- Needed: 2,000 a year, one in each bench shaker.
- Job: balance a shaking load. It must give 6,000 g mm, within 3%, toward −y from the shaft axis.
- Seat: the flat upper face of a belt pulley, z = 0, which turns at up to 1,800 rpm.
- The pulley's hub, 26 mm across and 12.7 high, passes through or beside the weight. A set screw in the hub, on the +y side at z 6.35, must stay within reach.
- The pulley has 4.3 mm holes at (±16, −16), through 11 mm of metal, for M4 screws from below.
- Room: 48.5 mm radius to the nearest fixed part, and 14 mm height to a plate that moves above.
- Dry, indoors.

The moment grows with the cube of the outer radius, so the metal belongs far out. A half ring puts all of it on the −y side and leaves the hub's set screw open.

With radii of 13.5 and 45.5 mm and 12.7 mm plate, steel gives ⅔ × (45.5³ − 13.5³) × 12.7 × 0.00785 = 6,100 g mm, a little less after the two holes. Aluminium would give a third of that in the same room. The outer edge stays 3 mm inside the free radius, the top 1.3 mm under the moving plate, and the inner edge clears the hub by 0.5 mm.

The outline is laser cut from S235 plate, with R 3 at the four corners, and zinc plated. Two holes are tapped M4 right through, so the screws from below need no nuts. At 1,800 rpm the weight pulls with 0.00606 × 188.5² = 215 N, about 110 N a screw, which the clamping has to hold by friction.

The part in FreeCAD (millimetres):

```python
"""Counterweight."""

import FreeCAD as App
import Part
from FreeCAD import Vector


def four(x, y, about=(0, 0)):
    return [(about[0] + i * x, about[1] + j * y) for j in (-1, 1) for i in (-1, 1)]


UPPER_WEIGHT = (13.5, 45.5)
WEIGHT_T = 12.7
WEIGHT_HOLES = four(16, 16)


def half_ring(inner, outer, thickness):
    ring = Part.makeCylinder(outer, thickness, Vector(0, 0, 0), Vector(0, 0, 1), 180)
    ring = ring.cut(Part.makeCylinder(inner, thickness))
    ring = ring.rotated(Vector(0, 0, 0), Vector(0, 0, 1), 180)
    # upright edges at the ends of the half ring
    corners = [
        e for e in ring.Edges
        if abs(e.CenterOfMass.y) < 0.01 and abs(e.CenterOfMass.z - thickness / 2) < 0.01
    ]
    return ring.makeFillet(3, corners)


radii = UPPER_WEIGHT

weight = half_ring(*radii, WEIGHT_T)
for x, y in WEIGHT_HOLES[:2]:
    weight = weight.cut(Part.makeCylinder(2, WEIGHT_T + 2, Vector(x, y, -1)))

result = weight
Part.show(result)
```
